The fixed core of a water-filled outrunner motor carries the wound stator outside and two flanged bushes inside, and passes propeller thrust of 17 N forward and 16 N back, with 0.22 N m, to its carrier. Distances run tailward from the face that meets the carrier: the carrier's bore is 24.8 mm, its four M2.5 screws reach 4 mm deep on 11.6 by 16.4 mm, and its locating post, 2.6 mm at the tip, enters 2 mm at 8.5 mm off the axis; opposite, three leads 2.7 mm apart pass at 7.8 mm off the axis, in resin; the stator stack lies from 7.3 to 22.4 mm, has an 8.06 mm bore with a flat 3.63 mm from the axis, and is cast in resin 22 mm across; the 4.55 mm bushes enter at 0 and 24.5 mm. Sea water must flow past it, and 20,000 are needed yearly.

The two bushes must line up, so both seats are reamed in one pass through a piece turned from bar. Aluminium 6061 is light, carries the coils' heat away and can be anodised against sea water. The seats are reamed to 4.52 mm, and the anodising closes them to 4.5 H7.

The 8 mm tube has a wall of about 1.7 mm. A milled flat, 3.6 mm from the axis, stops the stack from turning. A 9.6 mm shoulder, 2.8 mm long, sets the stack's place and leaves room for the ends of the coils.

The flange is 24.6 mm across, so the carrier's bore centres it, and 4.5 mm thick, enough for 4 mm of thread. A slot of 8.6 by 3.2 mm takes the three leads with resin round them. Three notches bite 0.8 mm into the flange's edge, outside the resin, and let the water past.

The model, in FreeCAD:

```python
"""Motor base. Flange and bearing tube, from the tube's end at z = 0."""

import math
import FreeCAD as App
import Part
from FreeCAD import Vector

POST_AT = 8.5
LEAD_AT = -7.8
LEAD_PITCH = 2.7
STALK_W = 3.2
BUSH_D = 4.5
SEAT_D = BUSH_D + 0.02
FLANGE_D, FLANGE_T, FLANGE_FACE = 24.6, 4.5, 16.5
SHOULDER_D, SHOULDER_L = 9.6, 2.8
TUBE_D, TUBE_FLAT, TUBE_OVER = 8, 3.6, 2.15
BASE_SCREWS = (11.6, 16.4)
POST_HOLE_D, POST_HOLE_L = 3, 2.6
NOTCH_D, NOTCH_AT, NOTCH_ANGLES = 4, 13.5, (0, 90, 270)  # let the cooling water past the flange, outside the resin
M25 = 2.5
EDGE = 0.3  # lead-in chamfer of turned pieces
LAMINATIONS = 43
LAMINATION_T = 0.35
STACK_L = LAMINATIONS * LAMINATION_T
STACK_FRONT = FLANGE_FACE - FLANGE_T - SHOULDER_L
STACK_REAR = STACK_FRONT - STACK_L
TUBE_END = STACK_REAR - TUBE_OVER
BASE_L = FLANGE_FACE - TUBE_END


def polar(radius, angle):
    return radius * math.cos(math.radians(angle)), radius * math.sin(math.radians(angle))


def lead_slot(width, z):
    """A slot round the three leads."""
    r = width / 2
    left, right = LEAD_AT - r, LEAD_AT + r
    a, b = Vector(right, -LEAD_PITCH, z), Vector(right, LEAD_PITCH, z)
    c, d = Vector(left, LEAD_PITCH, z), Vector(left, -LEAD_PITCH, z)
    return Part.Face(Part.Wire([
        Part.LineSegment(a, b).toShape(),
        Part.Arc(b, Vector(LEAD_AT, LEAD_PITCH + r, z), c).toShape(),
        Part.LineSegment(c, d).toShape(),
        Part.Arc(d, Vector(LEAD_AT, -LEAD_PITCH - r, z), a).toShape(),
    ]))


def hole(x, y, diameter, depth):
    """A drill that goes down from the top of the flange."""
    return Part.makeCylinder(diameter / 2, depth, Vector(x, y, BASE_L), Vector(0, 0, -1))


bore, flange = SEAT_D / 2, BASE_L - FLANGE_T
step, slot = flange - SHOULDER_L, lead_slot(STALK_W, BASE_L)

section = [
    (bore + EDGE, 0), (TUBE_D / 2 - EDGE, 0), (TUBE_D / 2, EDGE), (TUBE_D / 2, step),
    (SHOULDER_D / 2, step), (SHOULDER_D / 2, flange),
    (FLANGE_D / 2 - EDGE, flange), (FLANGE_D / 2, flange + EDGE),
    (FLANGE_D / 2, BASE_L - EDGE), (FLANGE_D / 2 - EDGE, BASE_L),
    (bore + EDGE, BASE_L), (bore, BASE_L - EDGE), (bore, EDGE),
]
profile = Part.makePolygon([Vector(x, 0, z) for x, z in section + section[:1]])
base = Part.Face(profile).revolve(Vector(0, 0, 0), Vector(0, 0, 1), 360)

cuts = [Part.makeBox(TUBE_D, TUBE_D, step, Vector(TUBE_FLAT, -TUBE_D / 2, 0))]
for x in (-BASE_SCREWS[0] / 2, BASE_SCREWS[0] / 2):
    for y in (-BASE_SCREWS[1] / 2, BASE_SCREWS[1] / 2):
        cuts.append(hole(x, y, M25, FLANGE_T))
for angle in NOTCH_ANGLES:
    cuts.append(hole(*polar(NOTCH_AT, angle), NOTCH_D, FLANGE_T))
cuts.append(hole(POST_AT, 0, POST_HOLE_D, POST_HOLE_L))
cuts.append(slot.extrude(Vector(0, 0, -FLANGE_T)))

result = base.cut(cuts).removeSplitter()
Part.show(result)
```
